This piece stands on a desk's rear edge and carries a monitor arm. Datum: the arm's vertical swivel axis, x forward, z = 0 at the piece's lower rim.

- A steel swivel pin is pressed in from the top, at z = 74; its head is 25.05 mm across and 16 mm long. An M8 clamp screw with a 15 mm retainer hangs through it.
- The screw lifts a jaw 30 mm wide. The jaw's back lies at x = -30 to -24 and its top flange rises to z = 55.5. It must neither turn nor tip.
- A sole plate (x = -22.5 to 58.5, y = ±44.5) has its upper face at z = 1.5. Its M3 screws are at x = -16 and 51, y = ±38.5.

Loads: 3.1 kN of clamp force on the axis and 54 N m at the pin. Keep within x = -59 to 76 and y = ±55. Cables and keys need a place at the rear. Dry office, 50,000 a year.

A hollow tower on a low foot has to guide the jaw, hold the pin and pass the clamp force to the sole plate. At 50,000 a year I die-cast it in A380 with 3 mm walls and 2° of outside draft, then powder-coat it.

The pin's seat is bored to 25 mm, 16 mm deep. The arm's moment presses on it with about 6 × 54,000 / (25 × 16²) = 51 MPa, against a yield of 160.

Inside, the tower narrows to about 31 mm at its roof, so its walls keep the 30 mm jaw from turning. Two ribs behind the jaw's back keep it from tipping.

The foot is 105 x 96 mm and 20 mm high. Crossed ribs under it stand on the sole plate, and four bosses tied to the side walls take the M3 screws. A T-shaped cleat at the rear, 24 mm wide, holds cables and keys; it ends at x = -54. Two slots open the front wall.

The part in CadQuery (millimetres):

```python
"""Base."""

import cadquery as cq
from math import cos, radians, sin, sqrt, tan

WALL, DRAFT, CORE_DRAFT, BORE_DRAFT = 3, 1.5, 2, 1.3
HUB_R = 17.5
SEAT_D = 25
POST_SEAT = 16
BASE_REAR, BASE_FRONT, BASE_W, BASE_H = -43, 62, 96, 20
TOWER_H, TOWER_REAR, ROOF_Z = 74, -42, 55.5
CLEAT_X, CLEAT_Z, CLEAT_W, CLEAT_H = -52, 32, 24, 12
VENT_Y, VENT_Z, VENT_L, VENT_H = 21, 4.5, 17, 3
FOOT_X = (-16, 51)
FOOT_Y = 38.5
FEET = [(x, y) for x in FOOT_X for y in (-FOOT_Y, FOOT_Y)]
JAW_REAR = -30
SOLE_Z = 1.5
SOLE_THREAD = 7
GUIDE_Y = 8
GUIDE_GAP = 1.1


def rounded_end(path, x, a, r, side):
    """One end of an oblong of half width a, anticlockwise; side is 1 at the +x end and -1 at the other."""
    if r == a:
        return path.threePointArc((x, 0), (x - side * r, side * a))
    m = r * (1 - sqrt(0.5))
    if r:
        path = path.threePointArc((x - side * m, side * (m - a)), (x, side * (r - a)))
    path = path.lineTo(x, side * (a - r))
    if r:
        path = path.threePointArc((x - side * m, side * (a - m)), (x - side * r, side * a))
    return path


def oblong(plane, x0, x1, width, r0=0, r1=0):
    """An outline along x with corner radii r0 and r1 at its ends."""
    a = width / 2
    path = plane.moveTo(x0 + r0, -a).lineTo(x1 - r1, -a)
    path = rounded_end(path, x1, a, r1, 1).lineTo(x0 + r0, a)
    return rounded_end(path, x0, a, r0, -1).close()


def level(z):
    return cq.Workplane("XY", origin=(0, 0, z))


def slab(inset):
    """The base's foot, or its hollow so far inside it."""
    top = BASE_H - inset
    part = (
        oblong(level(-inset), BASE_REAR - 20, 2 * BASE_FRONT, BASE_W + 32, 36)
        .extrude(BASE_H, taper=55)
        .faces(">Z")
        .edges()
        .fillet(10 - inset)
    )
    side = (
        cq.Workplane("XZ")
        .polyline([
            (2 * BASE_REAR, -5),
            (BASE_FRONT + 10, -5),
            (BASE_FRONT + 10, top - 6),
            (BASE_FRONT - 10, top),
            (2 * BASE_REAR, top),
        ])
        .close()
        .extrude(BASE_W, both=True)
        .edges(cq.selectors.NearestToPointSelector((BASE_FRONT - 10, 0, top)))
        .fillet(10)
    )
    plan = oblong(
        level(0), BASE_REAR + inset, BASE_FRONT - inset, BASE_W - 2 * inset, 18 - inset, 6 - inset
    ).extrude(BASE_H + 1, taper=CORE_DRAFT)
    return part.intersect(side).intersect(plan)


def tower_radius(z):
    return HUB_R + (TOWER_H - z) * tan(radians(CORE_DRAFT))


def tower(inset, angle=CORE_DRAFT):
    r = tower_radius(0) - inset
    slope = cq.Plane(
        origin=(-40, 0, 51.5), xDir=(0, 1, 0), normal=(-sin(radians(26)), 0, cos(radians(26)))
    )
    above = cq.Workplane(slope).workplane(offset=-inset).rect(200, 200).extrude(100)
    return (
        oblong(level(0), TOWER_REAR + inset, r, 2 * r, 7 - inset, r)
        .extrude(TOWER_H, taper=angle)
        .cut(above)
    )


# ribbed underside
r = tower_radius(0) + 1.5
pockets = slab(WALL).cut(
    oblong(level(BASE_H - WALL), BASE_REAR, r, 2 * r, 0, r).extrude(-BASE_H, taper=CORE_DRAFT)
)
rib = [(-1.2, 0), (1.2, 0), (2, BASE_H), (-2, BASE_H)]
for plane, places in (("YZ", (-9, 9)), ("XZ", (FOOT_X[0], 8, 34))):
    for p in places:
        pockets = pockets.cut(
            cq.Workplane(plane).center(p, 0).polyline(rib).close().extrude(BASE_W, both=True)
        )
# bosses for the sole plate's screws, tied to the side walls
spread = BASE_H * tan(radians(CORE_DRAFT))
boss_r = 3.5 + spread
for x, y in FEET:
    outward = cq.Plane(origin=(x, y, BASE_H), xDir=(0, 1 if y > 0 else -1, 0), normal=(0, 0, 1))
    pockets = pockets.cut(
        oblong(cq.Workplane(outward), -boss_r, 20 + spread, 2 * boss_r, boss_r)
        .extrude(-BASE_H, taper=CORE_DRAFT)
    )
pockets = (
    pockets.faces()
    .filter(lambda face: abs(face.normalAt().z) < 0.1)
    .edges()
    .filter(lambda edge: edge.Center().z > 0.1)
    .fillet(0.8)
)

# the jaw's way up the tower
shaft = (
    tower(WALL, DRAFT)
    .cut(oblong(level(TOWER_H), -10, HUB_R, 3 * HUB_R).extrude(ROOF_Z - TOWER_H, taper=3))
    .cut(cq.Workplane(obj=cq.Solid.makeCone(SEAT_D / 2 + 2, SEAT_D / 2 + WALL, 20, cq.Vector(0, 0, ROOF_Z))))
    .union(cq.Workplane(obj=cq.Solid.makeCone(8.2, 8.7, 6, cq.Vector(0, 0, ROOF_Z))))
)
spread = TOWER_H * tan(radians(BORE_DRAFT))
for y in (-GUIDE_Y, GUIDE_Y):
    shaft = shaft.cut(
        oblong(
            cq.Workplane("XY", origin=(0, y, TOWER_H)),
            TOWER_REAR - spread,
            JAW_REAR - GUIDE_GAP + spread,
            2.5 + 2 * spread,
        ).extrude(-TOWER_H, taper=BORE_DRAFT)
    )
shaft = shaft.edges().filter(lambda edge: edge.Center().z > 0.1).fillet(0.6)

base = slab(0)
top_edges = base.faces().filter(lambda face: face.normalAt().z > 0.1).edges().vals()
side_edges = base.faces().filter(lambda face: abs(face.normalAt().z) < 0.1).edges().vals()
rim = [edge for edge in top_edges if any(edge.isSame(other) for other in side_edges)]
base = base.newObject(rim).fillet(2)

hub = cq.Workplane(obj=cq.Solid.makeCone(tower_radius(0), HUB_R, TOWER_H))
base = base.union(tower(0).union(hub))
# the tower's foot on the slab
r = tower_radius(0)
base = base.edges(
    cq.selectors.BoxSelector((TOWER_REAR, -r, 1), (r, r, BASE_H + 1), boundingbox=True)
).fillet(1.5)

# cleat for cables and keys
base = base.union(
    oblong(level(CLEAT_Z), CLEAT_X, TOWER_REAR + 3, 5).extrude(CLEAT_H, taper=CORE_DRAFT)
).union(
    oblong(level(CLEAT_Z), CLEAT_X - 2, CLEAT_X + 2.5, CLEAT_W, 1, 1).extrude(CLEAT_H, taper=CORE_DRAFT)
)

base = base.cut(pockets).cut(shaft)

# recess for the sole plate
base = base.cut(
    oblong(level(0), BASE_REAR + WALL, BASE_FRONT - WALL, BASE_W - 2 * WALL, 18 - WALL, 6 - WALL)
    .extrude(SOLE_Z, taper=CORE_DRAFT)
)

for y in (-VENT_Y, VENT_Y):
    inward = cq.Plane(origin=(BASE_FRONT, y, VENT_Z), xDir=(0, 1, 0), normal=(-1, 0, 0))
    base = base.cut(
        oblong(cq.Workplane(inward), -VENT_L / 2, VENT_L / 2, VENT_H, 1, 1).extrude(WALL + 1, taper=5)
    )

# seat for the post, and holes for the sole plate's screws
base = base.cut(level(TOWER_H).circle(SEAT_D / 2).extrude(-POST_SEAT))
base = base.cut(level(0).pushPoints(FEET).circle(1.5).extrude(SOLE_Z + SOLE_THREAD))

result = base
```
